One half of a miniature circuit breaker's housing. Datum: rail's front face (u out), rail's middle (v up), joint plane (w).

- Breakers stand every 18 mm; the joint is in the middle.
- Front: 45 mm high, for a 46 mm window. The other half carries the nose's upper, lower and front walls, the front one except from v = -14.8 to -1.2, beside the handle. Above the nose, up to v = 26, its shoulder laps 3.6 mm past the joint.
- A partition of the other half, 1.1 mm thick, stands 7.6 mm past the joint, from u = 37.05 to 38.15 and v = -24.2 to 0.7.
- Two steel pivot pins, 2 mm, held in the other half, stand 7.9 mm past the joint at (56, -8) and (44, 7).
- Four 2 mm rivets at (9, ±35), (57.6, 19.1) and (46.5, -19.1); heads 1.2 mm high, 15 mm between them.
- Terminal cages, 11.5 mm wide and 8 high, slide along u at v = ±32; screw heads 7.8 mm.
- Rail to IEC 60715, with a sliding clip 13 x 2.6 mm.
- Hot metal and arcs inside; finger-safe.
- 400,000 a year.

The lid locates metal parts that get hot, so it is moulded in glass-filled, flame-retardant PBT. It is 8.95 mm deep, which leaves 0.1 mm between neighbours. The side is 1.3 mm thick and the edges 1.5 mm.

The pin holes are blind and 8.2 mm deep: 0.3 mm of end play, and 0.75 mm of plastic over the steel. They are 2.0 mm, a slip fit, because the other half already grips the pins.

Ribs 5.9 mm from the joint guide each cage with 0.15 mm of play. The screwdriver holes are 7.2 mm, smaller than the screw heads, so a slack screw cannot come out to a finger.

Recesses 1.45 mm deep sink the rivet heads. The rail hook is moulded in, and half of the clip's slot runs along the joint, so neither needs a slide there. The nose's upper, lower and front walls and a step in the shoulder are left off where the other half supplies them.

The part in CadQuery (millimetres):

```python
"""Breaker lid."""

import cadquery as cq
from math import atan2, cos, degrees, radians, sin, tan

DRAFT = 0.5
SEAT = 0.05  # play beside a part that lies in a moulded seat
SLIDE = 0.15  # play beside a part that slides
ROOT_R, EDGE_R = 0.6, 0.5  # in the inside corners of mouldings, and on their outside ones
WEB = 1.2  # a small rib or partition
RAIL_W = 35
HALF, SIDE_WALL, WALL = 8.95, 1.3, 1.5
ROOM = HALF - SIDE_WALL
RIB_W = 3.5  # how near the ribs that hold the metal come to the parting
SHOULDER, NOSE, NOSE_V = 44, 61, 22.5
FOOT_BACK, FOOT_SLOT, FOOT_REACH, FOOT_RECESS = 5.5, 1.55, 1.8, 35.3
FOOT_TOP = RAIL_W / 2
FOOT_BOTTOM, CATCH_V, FOOT_END = FOOT_TOP - FOOT_RECESS, FOOT_TOP - FOOT_REACH, -33
HOOK_BACK, HOOK_HEEL_V, HOOK_POCKET = 4.5, 23, [(-3.2, 19), (0, 19), (0, 33), (-3.2, 23)]
CLIP_W, CLIP_T, CLIP_TRAVEL = 13, 2.6, 2.5
CLIP_LUG_V, CLIP_LUG_W, CLIP_POCKET_U = (-21.2, -19.2), 6, 2
CLIP_REST_V = CLIP_LUG_V[1] + 0.4  # off the rail the lug stops here; on it, its toe bears on the rail's edge first
RIVET_D, RIVET_GRIP, RIVET_BOSS, RIVET_RECESS = 2, 15, 5.8, 3.8
PIN_D, PIN_PLAY, PIN_BOSS = 2, 0.1, 4
BREAKER_PIN_L = 15.8
PIN_END_PLAY = 0.3  # in the lid, over the longest needle roller
PLATE_U, PLATE_T, TONGUE_W, PLATE_W = 24, 1.2, 7.4, 11
PLATE_FRONT = PLATE_U + PLATE_T
TONGUE_V = 5.5  # the tongue reaches so far to each side of the screw
CAGE_W = 11.5
CAGE_H = 8
CAGE_BACK, CAGE_RIBS_U = 12.8, (18, 26, 31)
SCREW_L, SCREW_HEAD_H = 12.5, 3
SCREW_CEILING = PLATE_FRONT + SCREW_L + SCREW_HEAD_H + 2 * SEAT  # keeps even a slack screw from the test finger of IP20
MOUTH_U, MOUTH_W, SCREW_WINDOW = (15, PLATE_U), 8, 7.2
MOUTH_LEDGE, MOUTH_LEDGE_T = 1, 0.8  # in each front corner of the mouth: they bear the tongue's tip against the screwdriver
BREAKER_V, BREAKER_SCREW_V = 40.5, 32
BREAKER_RIVETS = [(9, 35), (9, -35), (57.6, 19.1), (46.5, -19.1)]
BREAKER_FRONT = [(NOSE, -NOSE_V, 0.5), (NOSE, -16, 6), (63.6, -8, 12), (60.9, -0.5, 2), (63, 1.8), (NOSE + 0.3, 14), (NOSE, 14), (NOSE, NOSE_V, 0.5)]
BREAKER_FRONT_INSIDE = [(59.5, -21), (59.5, -14.5), (61.4, -10.5), (61.6, -5.5), (59.8, -1.5), (61.2, 3), (59.5, 14), (59.5, 21)]
BREAKER_BAND, SEAM_JOG = (-14.8, -1.2), 3.6  # the nose is parted only beside the handle
HANDLE_AT, HANDLE_ON, HANDLE_SWING = (56, -8), 38, 75
DRUM_D = 14
DRUM_W = 10.5
DRUM_PLAY = 0.5
STEM_T = 3
ROCKER_AT = (44, 7)
LATCH_W = (2.3, 4.3)
SPRING_U, SPRING_TOP, SPRING_PEG = 40.5, 1.8, (2.4, 2)
SPRING_GUIDE_L, SPRING_GUIDE_W = 6, 2.3  # the ribs beside a spring: their length, and how near they come to the parting
PARTITION_T, PARTITION_V = 1.1, 0.7  # between the contact spring and the solenoid, which lie on either side of the open gap: over 5 round its end
LATCH_HUB_L = 2.5
CONTACT_SPRING = (4, 0.6, 13, 19, 12)
CLIP_SPRING = (3.2, 0.5, 9, 11, 9)
COIL_U = 32
YOKE_V, YOKE_W, YOKE_T = (-23, -3), 10, 1
TUBE_D = 6.4
TUBE_TAIL = 3
TUBE_END = YOKE_V[0] - TUBE_TAIL
CORE_HEAD_H = 0.6
BRACKET_V = 23.5
CALIBRATION_U = 4.6
CALIBRATION_D = 2
KEY_WAY = 1.2
NUT_FLATS, NUT_H = 4, 1.6
FULCRUM_U, BRACKET_STOP_U = (16.5, 18.5), (20.5, 22.5)  # ribs below and above the bracket's leg
FIXED_LEG_V, LOWER_PLATE_TOP = -9, -15
CHUTE_U = 4.2
CHUTE_V = (-20.5, -5.5)
ARC_PLATES = 13
ARC_PITCH = 1.5
ARC_T = 0.8
CHUTE_END = CHUTE_U + ARC_PITCH * (ARC_PLATES - 1) + ARC_T
GUIDE_U = 2.9
CHUTE_STOPS_U, FIXED_STOP_V, GUIDE_STOP_V = ((8, CHUTE_END), (5.2, 13)), (-3, 0), (-3, 0)  # ribs of the case
GAS_VENT_U, GAS_VENT_W = (3.8, 5.8), 10


def turned(point, angle, pivot):
    x, y, a = *point, radians(angle)
    return (pivot[0] + x * cos(a) - y * sin(a), pivot[1] + x * sin(a) + y * cos(a))


def span(size, middle=0):
    return (middle - size / 2, middle + size / 2)


def rect(x0, x1, y0, y1):
    return [(x0, y0), (x1, y0), (x1, y1), (x0, y1)]


def flipped(corners, sx=1, sy=1):
    return [(sx * c[0], sy * c[1], *c[2:]) for c in corners]


def both_sides(corners):
    """A half outline and its mirror image across x = 0."""
    return corners + flipped(corners, sx=-1)[::-1]


def both_ends(corners):
    """An outline and its mirror image across y = 0."""
    return [corners, flipped(corners, sy=-1)]


def around(corners):
    points = [cq.Vector(c[0], c[1]) for c in corners]
    return zip(points[-1:] + points[:-1], points, points[1:] + points[:1], [c[2] if len(c) > 2 else 0 for c in corners])


def rounded(before, corner, after, r):
    """Start, middle and end of the arc that rounds a corner."""
    if r <= 0:
        return [corner]
    a, b = (before - corner).normalized(), (after - corner).normalized()
    half = a.getAngle(b) / 2
    return [corner + a * (r / tan(half)), corner + (a + b).normalized() * (r / sin(half) - r), corner + b * (r / tan(half))]


def inset(corners, by):
    way = 1 if sum(a.cross(b).z for a, b, _, _ in around(corners)) > 0 else -1
    moved = []
    for before, corner, after, r in around(corners):
        a, b = (corner - before).normalized(), (after - corner).normalized()
        point = corner + cq.Vector(-a.y - b.y, a.x + b.x) * (way * by / (1 + a.dot(b)))
        moved.append((point.x, point.y, r and max(r - by * (1 if a.cross(b).z * way > 0 else -1), 0)))
    return moved


def cone_between(low, high, height):
    """The conical face between the arcs of a rounded corner."""
    centre, up = low.arcCenter(), cq.Vector(0, 0, 1)
    sweep = degrees(low.Length() / low.radius())
    out = low.positionAt(0.5) - centre
    cone = cq.Solid.makeCone(low.radius(), high.radius(), height, centre, up, sweep)
    cone = cone.rotate(centre, centre + up, degrees(atan2(out.y, out.x)) - sweep / 2)
    return next(f for f in cone.Faces() if f.geomType() == "CONE")


def frustum(corners, start, end):
    """Extrudes an outline, which narrows from start to end by the draft."""
    narrow = inset(corners, abs(end - start) * tan(radians(DRAFT)))
    levels = sorted([(start, corners), (end, narrow)])
    rings = [[[p + cq.Vector(0, 0, z) for p in rounded(*c)] for c in around(outline)] for z, outline in levels]
    edges, faces = ([], []), []
    for i in range(len(corners)):
        (a, b), (c, d) = [(ring[i - 1][-1], ring[i][0]) for ring in rings]
        edges[0].append(cq.Edge.makeLine(a, b))
        edges[1].append(cq.Edge.makeLine(c, d))
        faces.append(cq.Face.makeFromWires(cq.Wire.makePolygon([a, b, d, c], close=True)))
        if len(rings[0][i]) == 3:
            low, high = [cq.Edge.makeThreePointArc(*ring[i]) for ring in rings]
            edges[0].append(low)
            edges[1].append(high)
            faces.append(cone_between(low, high, abs(end - start)))
    faces += [cq.Face.makeFromWires(cq.Wire.assembleEdges(ring)) for ring in edges]
    return cq.Solid.makeSolid(cq.Shell.makeShell(faces))


def drafted(outlines, start, end):
    """Extrudes a list of outlines, which narrow from start to end."""
    return cq.Workplane("XY").newObject([frustum(corners, start, end) for corners in outlines])


def prism(corners, start, end):
    return cq.Workplane("XY", origin=(0, 0, start)).polyline([c[:2] for c in corners]).close().extrude(end - start)


def drafted_boss(points, d, start, end):
    """A round pad at each of the points; it narrows from start to end."""
    length, way = abs(end - start), cq.Vector(0, 0, 1 if end > start else -1)
    tip = d / 2 - length * tan(radians(DRAFT))
    return cq.Workplane("XY").newObject([cq.Solid.makeCone(d / 2, tip, length, cq.Vector(x, y, start), way) for x, y in points])


def rod(points, d, start, end):
    return cq.Workplane("XY", origin=(0, 0, start)).pushPoints(points).circle(d / 2).extrude(end - start)


SPRING_SEAT = SPRING_TOP - CONTACT_SPRING[2]
CLIP_SEAT = CLIP_LUG_V[0] - CLIP_SPRING[2]
CLIP_SLOT_U = (-FOOT_SLOT - CLIP_T - SLIDE, SLIDE - FOOT_SLOT)
MOUTH = both_sides([(MOUTH_W / 2, MOUTH_U[0]), (MOUTH_W / 2, PLATE_U - MOUTH_LEDGE_T - MOUTH_LEDGE), *((MOUTH_W / 2 - MOUTH_LEDGE, u) for u in (PLATE_U - MOUTH_LEDGE_T, PLATE_U))])
PARTITION_U = COIL_U + YOKE_W / 2 + SEAT
PARTITION = rect(PARTITION_U, PARTITION_U + PARTITION_T, YOKE_V[0] - WEB, PARTITION_V)
PLATE_MIDDLE = PLATE_U + PLATE_T / 2
BRACKET_FACES = span(PLATE_T, BRACKET_V)

# The fixed hook of the DIN foot
hook = [(0, BREAKER_V), (-HOOK_BACK, HOOK_HEEL_V, 1), (-HOOK_BACK, CATCH_V + 1), (-FOOT_SLOT - 1, CATCH_V), (-FOOT_SLOT - 0.3, CATCH_V), (-FOOT_SLOT, FOOT_TOP), (0, FOOT_TOP)]
heel = [(0, FOOT_BOTTOM), (-FOOT_BACK, FOOT_BOTTOM), (-FOOT_BACK, FOOT_END), (0, FOOT_END)]
device = [(0, -BREAKER_V, 0.5), (SHOULDER, -BREAKER_V, 0.5), (SHOULDER, -NOSE_V), *BREAKER_FRONT, (SHOULDER, NOSE_V), (SHOULDER, BREAKER_V, 0.5), *hook, *heel]

v, back, shoulder = BREAKER_SCREW_V - TONGUE_V, CLIP_POCKET_U + WALL, SHOULDER - WALL
chamber = [(back, -v), (shoulder, -v), (shoulder, WALL - NOSE_V, 1), *BREAKER_FRONT_INSIDE, (shoulder, NOSE_V - WALL, 1), (shoulder, v), (WALL, v), (WALL, FOOT_BOTTOM), (back, FOOT_BOTTOM)]

# The lid's half of a one-module case, which is parted at w = 0
cage = span(CAGE_H + 2 * (SLIDE + SEAT), BREAKER_SCREW_V)
corners = [rect(WALL, CAGE_BACK - WALL, cage[0], BREAKER_V - WALL), rect(CLIP_POCKET_U + WALL, CAGE_BACK - WALL, -cage[0], WALL - BREAKER_V)]
ends = [slot for u in ((CAGE_BACK, MOUTH_U[1]), (PLATE_FRONT + WALL, SHOULDER - WALL)) for slot in both_ends(rect(*u, cage[1] + SIDE_WALL, BREAKER_V - WALL))]
lid = drafted([device], 0, HALF).cut(drafted([chamber, HOOK_POCKET, *ends], 0, ROOM))
for outline in [*corners, *both_ends(rect(CAGE_BACK, SCREW_CEILING, *cage))]:
    lid = lid.cut(drafted([outline], 0, ROOM).faces(">Z").edges().fillet(ROOT_R))
lid = lid.union(
    cq.Workplane("XY", origin=(0, 0, ROOM))
    .pushPoints([(u, s * BREAKER_SCREW_V) for u in CAGE_RIBS_U for s in (1, -1)])
    .rect(WEB, CAGE_H + 1)
    .extrude(CAGE_W / 2 + SLIDE - ROOM)
)
for s in (1, -1):
    lid = lid.cut(cq.Workplane("ZX", origin=(0, s * BREAKER_SCREW_V, 0)).polyline(MOUTH).close().extrude(s * (BREAKER_V + 1 - BREAKER_SCREW_V)))
lid = lid.cut(drafted(both_ends(rect(PLATE_U - SEAT / 2, PLATE_FRONT + SEAT, BREAKER_SCREW_V - TONGUE_V - 1, BREAKER_SCREW_V + TONGUE_V + SEAT)), 0, TONGUE_W / 2 + SEAT))
lid = lid.cut(
    cq.Workplane("YZ", origin=(SCREW_CEILING - 0.5, 0, 0))
    .pushPoints([(BREAKER_SCREW_V, 0), (-BREAKER_SCREW_V, 0)])
    .circle(SCREW_WINDOW / 2)
    .extrude(SHOULDER + 1 - (SCREW_CEILING - 0.5))
)
lid = (
    lid.union(drafted_boss(BREAKER_RIVETS, RIVET_BOSS, ROOM, 0))
    .cut(rod(BREAKER_RIVETS, RIVET_D + PIN_PLAY, 0, HALF))
    .cut(rod(BREAKER_RIVETS, RIVET_RECESS, HALF, RIVET_GRIP / 2))
)

# The slot for the rail clip, with rooms for its lug and spring
lid = (
    lid.cut(drafted([rect(*CLIP_SLOT_U, FOOT_END - 1, FOOT_BOTTOM + 1)], 0, CLIP_W / 2 + SLIDE))
    .cut(drafted([rect(-FOOT_SLOT, CLIP_POCKET_U, CLIP_LUG_V[0] - CLIP_TRAVEL, CLIP_REST_V)], 0, CLIP_LUG_W / 2 + SLIDE))
    .cut(drafted([rect(-FOOT_SLOT, 0, CLIP_LUG_V[0], FOOT_BOTTOM + 1)], 0, CLIP_LUG_W / 2 + SLIDE))
    .cut(drafted([rect(-FOOT_SLOT, CLIP_POCKET_U, CLIP_SEAT, CLIP_LUG_V[1])], 0, CLIP_SPRING[0] / 2 + 0.1 + SLIDE))
    .cut(drafted([rect(CLIP_POCKET_U - WALL, CLIP_POCKET_U, CLIP_SEAT, CLIP_LUG_V[1])], 0, ROOM))  # cored out
)

yoke, drum, wall = span(YOKE_W + 2 * SEAT, COIL_U), DRUM_W / 2 + SLIDE, BREAKER_SCREW_V - TONGUE_V + EDGE_R
core, cup, guide = YOKE_V[1] + CORE_HEAD_H, SPRING_U + CONTACT_SPRING[0] / 2 + 2 * SLIDE, GUIDE_U + ARC_T / 2 + SEAT
behind, before, nut = (PLATE_U - WEB, PLATE_U - SEAT), (PLATE_FRONT + SEAT, yoke[0]), CALIBRATION_U + NUT_FLATS / 2 + SEAT
ribs = {  # by how near they come to the parting
    PLATE_W / 2 + SEAT: [rect(*span(PLATE_T + ARC_T, PLATE_MIDDLE), -wall, 0)],  # under the plates' edges
    GAS_VENT_W / 2: [rect(*u, v + s * SEAT, v + s * WEB) for u, v, s in zip(CHUTE_STOPS_U, CHUTE_V, (-1, 1))],  # arc chute
    RIB_W: [rect(*behind, *FIXED_STOP_V), rect(*before, *FIXED_STOP_V), rect(PLATE_U - SLIDE, yoke[0], LOWER_PLATE_TOP + SEAT, FIXED_LEG_V - SEAT),  # fixed contact
            rect(*behind, -wall, YOKE_V[0]), rect(*before, -wall, YOKE_V[0] + YOKE_T),  # lower plate
            rect(*span(YOKE_W + WEB, COIL_U), YOKE_V[0] - WEB, YOKE_V[0] - SEAT),  # yoke
            rect(guide, guide + SIDE_WALL, *GUIDE_STOP_V), rect(*FULCRUM_U, BRACKET_FACES[0] - 2 * WALL, BRACKET_FACES[0])],  # arc guide, bimetal bracket
    SPRING_GUIDE_W: [rect(*span(WEB, SPRING_U), SPRING_SEAT - 1, SPRING_SEAT + SPRING_GUIDE_L),  # contact spring
                     rect(*span(WALL, COIL_U), -wall, TUBE_END - SEAT), rect(*span(TUBE_D, COIL_U), core + SEAT, core + WEB)],  # tube and pole core
    0: [rect(yoke[1] + PIN_PLAY, cup + SIDE_WALL, SPRING_SEAT - WALL, SPRING_SEAT), rect(cup, cup + PARTITION_T, SPRING_SEAT - 1, SPRING_SEAT + SPRING_PEG[1]),  # its seat
        rect(*BRACKET_STOP_U, BRACKET_FACES[1], wall), rect(nut, nut + WALL, wall - EDGE_R - NUT_H, wall)]}  # bimetal bracket, calibration nut

# The fan that the handle's stem sweeps; its edges are the stops
window = [turned((r, s * STEM_T / 2), angle, HANDLE_AT) for r, s, angle in ((3, 1, HANDLE_ON), (12, 1, HANDLE_ON), (12, -1, HANDLE_ON - HANDLE_SWING), (3, -1, HANDLE_ON - HANDLE_SWING))]
lid = (
    lid.cut(drafted_boss([HANDLE_AT], DRUM_D + DRUM_PLAY, 0, drum))
    .cut(drafted([window], 0, drum))
    .union(drafted_boss([HANDLE_AT], PIN_BOSS, ROOM, drum))
    .union(drafted_boss([ROCKER_AT], PIN_BOSS, ROOM, LATCH_W[1] + LATCH_HUB_L + PIN_PLAY))
    .cut(drafted([rect(*GAS_VENT_U, -BREAKER_V - 1, 1 - wall)], 0, GAS_VENT_W / 2))  # vent behind the arc chute
)
for size, end in ((CALIBRATION_D + 2 * SLIDE, wall + WALL), (KEY_WAY, BREAKER_V + 1)):  # ways for the calibration screw and its key
    lid = lid.cut(prism(rect(*span(size, CALIBRATION_U), wall - 1, end), 0, size / 2))
for w, outlines in ribs.items():
    lid = lid.union(drafted(outlines, ROOM, w))

# The lid less its walls within the lips, which belong to the case. A lip is (outline, how far it reaches).
lips = [(rect(SHOULDER, NOSE + 5, v, s * (NOSE_V + 1)), HALF) for s, v in zip((-1, 1), BREAKER_BAND)]
jog = (rect(SHOULDER - 2 * WALL, SHOULDER + 1, NOSE_V - 2 * WALL, BREAKER_SCREW_V - TONGUE_V - 0.5), SEAM_JOG)
walls = cq.Workplane("XY")
for outline, reach in [*lips, jog]:
    walls = walls.add(prism(inset(outline, -SEAT), 0, reach + SEAT))
walls = (
    walls.combine()
    .cut(prism(inset([c[:2] for c in chamber], 2 * SEAT), 0, HALF + 1))
    .cut(rod(BREAKER_RIVETS, RIVET_RECESS + WEB - 2 * SEAT, 0, HALF + 1))
)
lid = lid.cut(walls)

lid = lid.cut(drafted([inset(PARTITION, -SEAT)], 0, ROOM))
lid = lid.cut(rod([HANDLE_AT, ROCKER_AT], PIN_D, 0, BREAKER_PIN_L / 2 + PIN_END_PLAY))

result = lid
```
